- Sits in a corner well of an air cylinder's end cap: 14 mm in diameter and 22.5 mm deep from the cap's mounting face, with an 8.4 mm hole through its floor and a 0.5 mm fillet where floor and wall meet.
- From the floor side, an M8 tie rod enters 8 mm. Tightening to 14 N m pulls it with 8.75 kN.
- From the mounting face, an M8 screw reaches 11.5 to 13 mm in, at up to 12 N m, to hold a bracket flat on the cap.
- The floor is die-cast aluminium: keep normal seat pressure below 130 MPa.
- It must be possible to tighten it from the mounting face before the bracket goes on.
- Eight per cylinder, 240,000 a year.

One piece has to hold a tie rod at one end and a mounting screw at the other, so it is a long nut tapped right through. Cold forming C10C in three blows, then piercing, tapping and zinc plating, suits 240,000 a year.

It is 22.4 mm long, 0.1 mm under the cap face. The bracket therefore lies flat, and an overtightened screw can draw the nut out only until it meets the bracket. The 13.6 mm body nearly fills the well to gain seat: 77 mm² after the 0.3 mm edge chamfer, or 8,750 / 77 = 113 MPa.

The drive is a hexagon socket 8.1 mm across flats, just wide enough for the M8 screw to pass through. Kept to 3.5 mm deep, it leaves 18.9 mm of thread: 8 for the tie rod and 10.9 for the screw.

The model, in OpenSCAD:

```openscad
// Sleeve nut. z runs from the socket end, 0.1 mm under the cap's mounting face, to the seat on the well's floor.

$fn = 96;

WELL_DEPTH = 22.5;
TIE_D = 8;
SLEEVE_D = 13.6;
SLEEVE_EDGE = 0.3;
SLEEVE_CHAMFER = 0.6;
SLEEVE_L = WELL_DEPTH - 0.1;  // all but flush: an overtightened screw draws it against the bracket
KEY_AF = 8.1;  // socket for an 8 mm ISO 2936 key
KEY_DEPTH = 3.5;
eps = 0.01;

module sleeve() {
    r = SLEEVE_D / 2;
    rotate_extrude()
        polygon([
            [0, 0],
            [r - SLEEVE_CHAMFER, 0],
            [r, SLEEVE_CHAMFER],
            [r, SLEEVE_L - SLEEVE_EDGE],
            [r - SLEEVE_EDGE, SLEEVE_L],
            [0, SLEEVE_L]
        ]);
}

module key_socket() {
    translate([0, 0, -eps])
        cylinder(r = KEY_AF / 2 / cos(30), h = KEY_DEPTH + eps, $fn = 6);
}

difference() {
    sleeve();
    translate([0, 0, -eps])
        cylinder(d = TIE_D, h = SLEEVE_L + 2 * eps);
    key_socket();
}
```
